The front of a loader crane's base rests on a rocker, so that the truck's frame can twist beneath it. Design the pivot on which the rocker swings.

Measured forward from the machined face of the base's nose:
- The nose has a 130 mm bore, 74 mm deep. At its rear it opens into the slew housing, where the greased pinion and rack run. A hollow 12 mm cross pin enters it from below, 55 mm behind the face.
- The rocker's sleeve is 160 mm in diameter and runs from 1 to 111 mm. Its two bushes are bored 135 mm.
- Nothing may stand further out than 140 mm.

The rocker swings 6° each way and carries 242 kN, up or down, at the middle of its sleeve. It must not slide off. It is greased, and exposed to road spray. 400 are needed a year.

The pivot stands out from the nose like a short cantilever, so bending at the nose's face sizes it. The arm is 56 mm: 242 kN × 0.056 m = 13.6 kNm. A hollow section of 130 mm outside and 94 mm inside bears 87 MPa there. S355 is enough, and the metal left out of the middle, half of a solid section, would have carried only 27% of the bending.

It is one turned piece, with a disc welded into its bore. The rear 74 mm is 130.08 mm in diameter and is pressed in until the shoulder meets the nose. A 12 mm hole through the lower wall takes the cross pin, which stops it from turning or creeping out. The running part is 134.7 mm in diameter, 0.3 mm under the bushes. It is 111.5 mm long, so the sleeve has 1.5 mm of end play in all. A 152 mm head, 12 mm thick, keeps the rocker on and ends at 123.5 mm.

Open from end to end, the 94 mm bore would let road spray through to the pinion and rack. So a 94 mm disc of S355, 5 mm thick, closes its rear end, welded in tight before the pressed-in part is finish-turned. There it also stops the spray that comes up through the hollow cross pin, whose hole begins 13 mm from that end; a disc at the front would not.

CAD program (FreeCAD, mm):

```python
"""Journal. Pressed into the housing's nose up to its shoulder, and pinned; the rocker swings behind the head.

z = 0 is the rear end, 74 mm behind the nose's face; z runs forward, and -y points down.
"""

import FreeCAD as App
import Part
from FreeCAD import Vector

JOURNAL_D = 130
JOURNAL_BORE = 94
DISC_T = 5  # the disc welded into the bore's rear end, which keeps road spray out of the housing
JOURNAL_SEAT = 74
CROSS_PIN_AT = 55
CROSS_PIN_D = 12
ROCKER_W = 100
SLEEVE_D = 160
SLEEVE_OUT = 5
ROCKER_BUSH = (135, 140, 50)
JOURNAL_PLAY = 0.3

SLEEVE_L = ROCKER_W + 2 * SLEEVE_OUT

d, shank, head = JOURNAL_D + 0.08, ROCKER_BUSH[0] - JOURNAL_PLAY, JOURNAL_SEAT + SLEEVE_L + 1.5
head_r, top = (SLEEVE_D - 8) / 2, head + 12

profile = [
    (0, 0),
    (d / 2 - 2, 0),
    (d / 2, 2),
    (d / 2, JOURNAL_SEAT),
    (shank / 2, JOURNAL_SEAT),
    (shank / 2, head),
    (head_r, head),
    (head_r, top - 2),
    (head_r - 2, top),
    (JOURNAL_BORE / 2 + 3, top),
    (JOURNAL_BORE / 2, top - 3),
    (JOURNAL_BORE / 2, DISC_T),
    (0, DISC_T),
    (0, 0),
]
wire = Part.makePolygon([Vector(x, 0, z) for x, z in profile])
journal = Part.Face(wire).revolve(Vector(0, 0, 0), Vector(0, 0, 1), 360)

# The cross pin's hole, through the wall on the -y side only
pin_hole = Part.makeCylinder(
    CROSS_PIN_D / 2, d, Vector(0, 0, JOURNAL_SEAT - CROSS_PIN_AT), Vector(0, -1, 0)
)

result = journal.cut(pin_hole)
Part.show(result)
```
